This is the back of a camera fingertip, 600 a year. Zero is the bottom centre of the seam with the front frames; x points away from the work.

The frames are 33.5 mm wide and 56 mm high. Their 1.3 mm side walls overlap you by 4 mm towards the work, with M1.6 screw holes at x −2, z 5.6, 15.9, 34.3 and 46.2. A window, 28 × 30.5 mm with 4.5 mm corners, centred at z 37.6, has its back at x −4 and must pass 60 N of grip to you. Behind it a lamp board, 25 mm wide, z 17.5 to 52.9, has its back at x 0. A camera board, 21 mm wide, z 10 to 43, has its back at x 7, with M2 screws at y ±7.6, z 27.

The cable's grommet slides in from below at z 2.7: neck 4.4 mm wide, for a 2 mm wall. The foot below has M2.5 screws at x 1.5 and 9, y ±12.3, and may pull with 150 N. The tip may also be pushed sideways with 83 N at z 37.6. A label goes on the back, in a recess 17 × 11.5 mm and 0.3 mm deep, centred at z 16.8.

I mill the shell from a block of 6061: it is the fingertip's frame as well as its cover, and every board needs a true seat.

A tongue reaches 4 mm forward inside the frames' walls. Its sides are 2.7 mm thick and carry the window on a 1.3 mm strip along each edge. Less the window's round corners, that is about 72 mm², or 0.8 MPa at 60 N, and the boards stay unloaded. Behind it the pocket goes down in steps, all cut from the front: a floor at x 0 for the lamp board, one at x 7 for the camera board, and one at 12.4 mm for the cable. That leaves the 2 mm wall which the grommet needs, with a notch open at the bottom.

Outside, the back is 14.4 mm deep up to z 32 and then slopes forward at 27°, which keeps the tip slim where it reaches between things. Four M2.5 threads, 6 mm deep, hold the foot, with 38 N each from the pull. The grip, 60 N at z 37.6, also tips the shell over the foot's back edge, 12.9 mm behind the front threads, and puts up to 87 N on each of those. The push from the side adds up to 54 N, at a lever of 29 mm. Even the sum, 179 N, is little for an M2.5 thread in 6061, which holds over 1 kN at this depth.

The part in FreeCAD (millimetres):

```python
"""Sensor shell."""

import math
import FreeCAD as App
import Part
from FreeCAD import Vector


def slope(angle):
    return math.tan(math.radians(angle))


PITCH = {1.6: 0.35, 2: 0.4, 2.5: 0.45, 3: 0.5, 4: 0.7}
PLAY = 0.05
TIP_T, TIP_H, TIP_R, TIP_CORNER = 16.75, 56, 6, 8
SHELL_D, SHELL_KNEE, SHELL_SLOPE = 14.4, 32, 27
SHELL_KNEE_R, SHELL_TOP_R = 20, 8
TIP_SCREW_X = -2
TIP_SCREW_Z = (5.6, 15.9, 34.3, 46.2)
TIP_THREAD = 3.3
LABEL_W, LABEL_H, LABEL_Z, LABEL_D = 17, 11.5, 16.8, 0.3
OUTLET_Z = 2.7
OUTLET_NECK = 4.4
TONGUE_D = 4
FRAME_WALL = 1.3
FOOT_SCREWS, FOOT_THREAD = [(x, s * 12.3) for x in (1.5, 9) for s in (-1, 1)], 6
USB_X = 7
USB_SCREW, USB_THREAD = (7.6, 27), 3.7
SHELL_ROOMS = [(0, 12.7, 9, 53.1, 4.6), (3, 11.2, 9, 50, 3.2), (USB_X, 11.2, 9, 44, 2.2), (12.4, 10, 9, 23, 2.2), (12.4, 8, -5, 23, 2.2)]  # floor, half width, from, to, corner
X, Y, Z = Vector(1, 0, 0), Vector(0, 1, 0), Vector(0, 0, 1)
SIDES = (1, -1)


def hole(spots, way, d, depth):
    """Holes that start at the spots and run along way."""
    return [Part.makeCylinder(d / 2, depth, Vector(*p), way) for p in spots]


def tapped(spots, way, m, depth):
    """Threads of the given depth, drilled two pitches deeper; in the tongue's thin sides they come out in the pocket."""
    return hole(spots, way, m, depth) + hole(spots, way, m - PITCH[m], depth + 2 * PITCH[m])


def outline(points, plane):
    """A polygon; a third number rounds that corner."""
    corners = [plane.multVec(Vector(p[0], p[1], 0)) for p in points]
    edges, ends = [], []
    for i, p in enumerate(points):
        corner = corners[i]
        if len(p) > 2:
            r = p[2]
            back = (corners[i - 1] - corner).normalize()
            ahead = (corners[(i + 1) % len(corners)] - corner).normalize()
            half = back.getAngle(ahead) / 2
            start = corner + back * (r / math.tan(half))
            end = corner + ahead * (r / math.tan(half))
            middle = corner + (back + ahead).normalize() * (r / math.sin(half) - r)
            edges.append(Part.Arc(start, middle, end).toShape())
            ends.append((start, end))
        else:
            ends.append((corner, corner))
    for i in range(len(ends)):
        edges.append(Part.LineSegment(ends[i - 1][1], ends[i][0]).toShape())
    return Part.Face(Part.Wire(Part.sortEdges(edges)[0]))


def yz_plane(x):
    """Drawn x runs along Y, drawn y along Z."""
    return App.Placement(Vector(x, 0, 0), App.Rotation(Vector(1, 1, 1), 120))


def both_sides(half):
    return half + [(-p[0], *p[1:]) for p in half[::-1] if p[0]]


def panel(x, half_w, low, high, r):
    return outline(both_sides([(half_w, low, r), (half_w, high, r)]), yz_plane(x))


def tip_outline(x, inset, bottom):
    """The fingertip seen from the work, moved in at the sides and the top."""
    return outline(both_sides([(TIP_T - inset, bottom), (TIP_T - inset, TIP_H - inset, TIP_CORNER - inset)]), yz_plane(x))


def tip_screws(s, inset, heights):
    return [(TIP_SCREW_X, s * (TIP_T - inset), z) for z in heights]


def shell_profile():
    crown = SHELL_D - (TIP_H - SHELL_KNEE) * slope(SHELL_SLOPE)
    plane = App.Placement(Vector(0, -TIP_T, 0), App.Rotation(X, 90))
    return outline([(-10, 0), (SHELL_D, 0), (SHELL_D, SHELL_KNEE, SHELL_KNEE_R), (crown, TIP_H, SHELL_TOP_R), (-10, TIP_H)], plane)


shell = shell_profile().extrude(Y * (2 * TIP_T))
rim = [
    e for e in shell.Edges
    if abs(abs(e.CenterOfMass.y) - TIP_T) < 1e-4 and e.CenterOfMass.x > -9.9 and e.CenterOfMass.z > 1
]
shell = shell.makeFillet(TIP_R, rim)
shell = shell.common(tip_outline(0, 0, -5).extrude(X * (SHELL_D + 1)))
shell = shell.fuse(tip_outline(0, FRAME_WALL + PLAY, 0).extrude(X * -TONGUE_D)).removeSplitter()

cuts = [panel(floor, *room).extrude(X * -20) for floor, *room in SHELL_ROOMS]
cuts.append(panel(SHELL_D, OUTLET_NECK / 2, -5, OUTLET_Z + OUTLET_NECK / 2, 2).extrude(X * -3))
cuts.append(panel(SHELL_D, LABEL_W / 2, LABEL_Z - LABEL_H / 2, LABEL_Z + LABEL_H / 2, 2.2).extrude(X * -LABEL_D))
for s in SIDES:
    cuts += tapped(tip_screws(s, FRAME_WALL + PLAY, TIP_SCREW_Z), Y * -s, 1.6, TIP_THREAD)
cuts += tapped([(USB_X, s * USB_SCREW[0], USB_SCREW[1]) for s in SIDES], X, 2, USB_THREAD)
cuts += tapped([(x, y, 0) for x, y in FOOT_SCREWS], Z, 2.5, FOOT_THREAD)
for tool in cuts:
    shell = shell.cut(tool)

result = shell.removeSplitter()
Part.show(result)
```
